One ring-shaped key steers our toy: press it at the front, back, left or right. It sits in the domed top plate of a ball-shaped remote. Heights and radii are from the ball's centre.

- Plate: outer radius 39.5 mm, inner 37.05 mm, with a round hole 38.3 mm across. Two 1.8 mm pins hang from it at the front and back, 20.4 mm from the axis. Two screw posts hang from it too, opposite each other and 25° off the line from left to right. Their centres are 23.7 mm from the axis, and just under the plate they are 6.8 mm across.
- Below, four rubber domes lie 13.5 mm from the axis, one for each direction. Their tops are 4.4 mm across at a height of 16.4 mm, and each switches after 0.6 mm.
- A second key, 15 mm across, moves on its own in the middle. Its flange, 17.4 mm across, lies under yours at a radius of 35.05 mm.

The key must not fall out, turn or jam when pressed at one edge. It may stand 2 mm above the plate. Children press hard, and the remote gets dropped from 0.85 m. Quantity: 60,000 a year.

Pressing one edge tilts the ring, so it needs play at the hole and a separate foot over each dome. It is 37.8 mm across, which leaves 0.25 mm all round. The top follows the ball and stands 1 mm above the plate.

A flange that reaches about 0.7 mm past the hole all round lies under the plate and keeps the key in. Notches 2.4 mm wide at front and back straddle the plate's pins, so the ring cannot turn and the feet stay on their domes.

The plate's screw posts limit the flange, as they leave only 40.6 mm between them. With a reach of about 1 mm it would be 40.7 mm across and jam there. So it is 40 mm across, which leaves 0.3 mm at each post, just more than the key's play in the hole.

The top is about 22 mm above the domes. A solid ring that deep would sink and warp, so I mould it in ABS, hollow from below: a 1.5 mm top, an outer wall of about 1.6 mm and an inner one of about 1.75 mm. Four stems, 3 mm across at the foot and slightly thicker above, reach down to the domes.

The middle hole is 15.5 mm, which gives the inner key its own 0.25 mm. That key's wider flange stays trapped below.

CAD program (build123d, mm):

```python
"""Ring key."""

import math
from build123d import *

DRAFT = 0.7  # degrees on ribs, bosses and end walls
WALL = 2  # the remote's shell
THIN_WALL = 1.5  # this key's walls, before draft
RIB = 1.2
BOARD = 1.6
BALL = 39
PLATE_PROUD = 0.5
RING_KEY, MIST_KEY, OVAL_KEY_AT, OVAL_KEY_TURNS = 19, 7.5, 27.5, (58, 122, 238, 302)
KEY_PROUD = 1
KEY_PLAY = 0.25
KEY_STEM = 3
RING_STEMS = 13.5
RING_PEGS = RING_KEY + 1.4
REMOTE_BOARD_Z = 11
PAD = 0.8
DOME_HIGH = 3


def slope(degrees):
    return math.tan(math.radians(degrees))


def polar(radius, degrees, about=(0, 0)):
    return about[0] + radius * math.cos(math.radians(degrees)), about[1] + radius * math.sin(math.radians(degrees))


def box(u0, u1, v0, v1, r=0):
    return [(u0, v0, r), (u1, v0, r), (u1, v1, r), (u0, v1, r)]


def prism(corners, tip, root, along="y", draft=DRAFT, grow=0, at=None):
    """An outline of corners (u, v, radius) drawn out along an axis. It has its size at tip (or at), and widens toward root by the draft."""
    grow += slope(draft) * abs(root - (tip if at is None else at))
    flat = [Vector(*c[:2]) for c in corners]
    hand = math.copysign(1, sum(p.cross(q).Z for p, q in zip(flat, flat[1:] + flat[:1])))
    lift = lambda p, w=root: Vector(*{"x": (w, p.X, p.Y), "y": (p.X, w, p.Y), "z": (p.X, p.Y, w)}[along])
    bends = []
    for k, (corner, p) in enumerate(zip(corners, flat)):
        into, onto = (p - flat[k - 1]).normalized(), (flat[(k + 1) % len(flat)] - p).normalized()
        p += Vector(into.Y + onto.Y, -into.X - onto.X) * (hand * grow / (1 + into.dot(onto)))
        radius = corner[2] + grow * math.copysign(1, into.cross(onto).Z * hand) if corner[2:] and corner[2] else 0
        half = math.radians(into.get_angle(onto)) / 2
        leg, rise = radius * math.tan(half), radius * (1 / math.cos(half) - 1)
        bends.append([lift(q) for q in ((p - into * leg, p + (onto - into).normalized() * rise, p + onto * leg) if radius > 0 else (p,))])
    edges = [Edge.make_three_point_arc(*b) for b in bends if len(b) == 3] + [Edge.make_line(a[-1], b[0]) for a, b in zip(bends, bends[1:] + bends[:1])]
    face, way = Face(Wire(edges)), lift(Vector(), tip - root)
    face = face if face.normal_at().dot(way) > 0 else -face
    return Solid.extrude_taper(face, way, draft) if draft else Solid.extrude(face, way)


def turned(profile, at=(0, 0, 0), way=(0, 0, 1)):
    """A profile of (radius, height) revolved about an axis."""
    plane = Plane(at, z_dir=way).rotated((0, 0, 0))
    out = plane.x_dir.rotate(Axis((0, 0, 0), way), 37)
    return Solid.revolve(Face(Wire.make_polygon([plane.origin + out * r + plane.z_dir * h for r, h in profile])), 360, Axis(at, way))


def cone(tip, root, d, draft=DRAFT, lead=0, mouth=0):
    """A round post or hole, d across at its tip and wider toward its root; lead chamfers the tip, and mouth flares the root."""
    way = Vector(root) - Vector(tip)
    long, r = way.length, d / 2
    wide = r + long * slope(draft)
    return turned([(0, 0), *([(r - lead, 0), (r + lead * slope(draft), lead)] if lead else [(r, 0)]),
                   *([(wide - mouth * slope(draft), long - mouth), (wide + mouth, long)] if mouth else [(wide, long)]), (0, long)], tip, way)


def ball(radius):
    return Solid.make_sphere(radius).rotate(Axis.Z, 37)


def stud(place, tip, root, d, **more):
    """A cone along z at a place (x, y)."""
    return cone((*place, tip), (*place, root), d, **more)


PAD_TOP = REMOTE_BOARD_Z + BOARD + PAD
STEM_FOOT = PAD_TOP + DOME_HIGH


def key_spots():
    return [(0, 0), *(polar(RING_STEMS, a) for a in range(0, 360, 90)), *(polar(OVAL_KEY_AT, a) for a in OVAL_KEY_TURNS)]


def key_cap(outline, flange, top=BALL + PLATE_PROUD + KEY_PROUD):
    """A key that follows the ball, with a flange under the plate."""
    under = BALL - WALL - 0.1
    return ((outline & ball(top)) + (flange & ball(under))) - ball(under - RIB)


with BuildPart() as key:
    add(key_cap(stud((0, 0), 45, 25, 2 * RING_KEY - 0.2, draft=0.55), stud((0, 0), 45, 25, 2 * RING_KEY + 1.7, draft=0.55)))  # its flange clears the plate's screw posts
    add((stud((0, 0), 45, 25, 2 * (RING_KEY - THIN_WALL) - 0.4) - stud((0, 0), 25, 45, 2 * (MIST_KEY + KEY_PLAY + THIN_WALL) + 0.4)) & ball(BALL),
        mode=Mode.SUBTRACT)
    add([stud(at, STEM_FOOT, 42, KEY_STEM) & ball(BALL + PLATE_PROUD) for at in key_spots()[1:5]])
    add(stud((0, 0), 45, 25, 2 * (MIST_KEY + KEY_PLAY), draft=0.55), mode=Mode.SUBTRACT)
    add([prism(box(-1.2, 1.2, *sorted((way * (RING_PEGS - 1.1), way * 25))), 20, 40, "z", draft=0) for way in (-1, 1)], mode=Mode.SUBTRACT)

result = key.part
```
